- Job: middle housing of a 100 W servo motor. It holds the stator and carries its heat away.
- Datum: shaft axis and front joint face, z to the rear. The end pieces are 40 mm square and stand 34 mm apart.
- Stator core: steel, 36.06 mm across, z 2.1 to 26.1. It enters from the front and needs a stop behind. A 35.2 mm board passes that stop first; its tab, 3 mm wide, reaches radius 19.1 at −30° and sets the core's angle.
- End spigots: 35.98 mm across, 1.4 mm long in front and 2.4 behind. The rear one is open over 64° about +y, where the tips of the plug screws come through the wall.
- M4 mounting screws with 7 mm heads pass outside at (16.26, 16.26) and (−16.26, −16.26).
- M2.5 tie screws: (15.8, −15.8) and (−15.8, 15.8), 800 N each.
- Spring pins, 2 mm, 3 mm deep at both ends: (11, −17.4).
- Plug screws, M2, on the +y side: x ±6, z 32.5.
- Torque 1.11 N m; core up to 110 °C.
- 100,000 a year.

The outside section is the same from end to end, so I extrude it in 6063-T6, which conducts heat well, and saw it to 34 mm. Casting draft would eat into the thinnest walls.

Grooves of 3.75 mm radius clear the mounting screws and leave 1.2 mm of wall to the bore. The sides have 2 mm.

The bore is 36.00 mm, so the core is held by 0.06 mm of shrink. At 110 °C aluminium outgrows steel by about 0.036 mm and some 0.02 mm of grip remains. The mean hoop stress is 70,000 × 0.06/36 = 117 MPa. The groove walls see more and may yield locally, so the grip needs a test.

A rib of 35.4 mm bore stops the core yet lets the board through. A groove 3.3 mm wide takes the tab.

The M2 threads get 3 mm of wall. They lie only 0.5 mm from the rear end, which is the weak spot.

The model, in build123d:

```python
"""Frame. Here z starts at the motor's mounting face, 7.5 mm ahead of the front joint face."""

from math import dist
from build123d import *

SIDE = 40
CORNER_R = 4
FRAME_Z = 7.5
BRACKET_Z = 41.5
GROOVE_AT = 12.5
GROOVE_R = 3.75
GROOVE_EDGE_R = 1.8
PLUG_HOLE_X, PLUG_HOLE_Z = 6, 40  # M2, for the power plug, whose screws may enter 4.5 deep
BORE_D, STOP_D, STOP_L, STOP_RAMP_L = 36, 35.4, 1.5, 1  # the core stops on a rib in the bore
KEY_ANGLE, KEY_W, KEY_REACH, KEY_PLAY = -30, 3, 19.1, 0.15  # a tab of the connection board clocks the core in a groove of the frame
DOWEL_AT = (11, -17.4)
DOWEL_D = 2
DOWEL_L = 6
TIE_AT = [(15.8, -15.8), (-15.8, 15.8)]
TIE_HOLE_D = 3
LEAD_IN = 0.3
M2 = 2
STACK_END = 33.6


def level(z):
    return Plane.XY.offset(z)


def socket_side(x, y, z):
    """A plane that faces +y, with its x to the rear."""
    return Plane((x, y, z), x_dir=(0, 0, 1), z_dir=(0, 1, 0))


def contour(*corners):
    """A face through corners (x, y), or (x, y, radius) where they are rounded."""
    points = [c[:2] for c in corners]
    clockwise = sum(a[0] * b[1] - a[1] * b[0] for a, b in zip(points, points[1:] + points[:1])) < 0
    with BuildSketch() as face:
        Polygon(*(points[::-1] if clockwise else points), align=None)
        for radius in sorted({c[2] for c in corners if c[2:]}):
            places = [c[:2] for c in corners if c[2:] == (radius,)]
            fillet([v for v in face.vertices() if any(dist((v.X, v.Y), p) < 1e-4 for p in places)], radius)
    return face.sketch


def turned(*corners):
    """The half section through corners (diameter, z), to revolve about z."""
    return Plane.XZ * contour(*[(c[0] / 2, *c[1:]) for c in corners])


def rounded(size, radius):
    with BuildSketch() as face:
        RectangleRounded(*size, radius)
    return face.sketch


def body_section(corner=CORNER_R, socket_corner=CORNER_R, inset=0):
    """The square section with its two grooved corners."""
    h, g = SIDE / 2 - inset, GROOVE_AT - inset
    edge, root = max(GROOVE_EDGE_R - inset, 0.8), GROOVE_R + inset
    return contour((h, -h, corner - inset), (h, g, edge), (g, g, root), (g, h, edge),
                   (-h, h, socket_corner - inset), (-h, -g, edge), (-g, -g, root), (-g, -h, edge))


def key_outline(play=0):
    """The connection board's tab; with play, its groove in the frame."""
    return Rot(0, 0, KEY_ANGLE) * Pos(KEY_REACH - KEY_W / 2, 0) * rounded((KEY_W + 2 * play, KEY_W + 2 * play), 0.5)


def stop_rib():
    """The corners (diameter, z) of the rib in the frame's bore."""
    return [(BORE_D, STACK_END), (STOP_D, STACK_END), (STOP_D, STACK_END + STOP_L), (BORE_D, STACK_END + STOP_L + STOP_RAMP_L)]


with BuildPart() as frame:
    extrude(level(FRAME_Z) * body_section(), BRACKET_Z - FRAME_Z)
    Hole(BORE_D / 2)
    chamfer(frame.edges().filter_by(GeomType.CIRCLE).group_by(SortBy.RADIUS)[-1], LEAD_IN)
    revolve(turned(*stop_rib()), Axis.Z)
    extrude(key_outline(KEY_PLAY), BRACKET_Z, mode=Mode.SUBTRACT)
    with Locations(*TIE_AT):
        Hole(TIE_HOLE_D / 2)
    with Locations(*[(*DOWEL_AT, z) for z in (FRAME_Z, BRACKET_Z)]):
        Hole(DOWEL_D / 2, DOWEL_L / 2)
    with Locations(*[socket_side(x, SIDE / 2, PLUG_HOLE_Z) for x in (-PLUG_HOLE_X, PLUG_HOLE_X)]):
        CounterSinkHole(M2 / 2, M2 / 2 + 0.1, SIDE / 4, 90)

result = frame.part
```
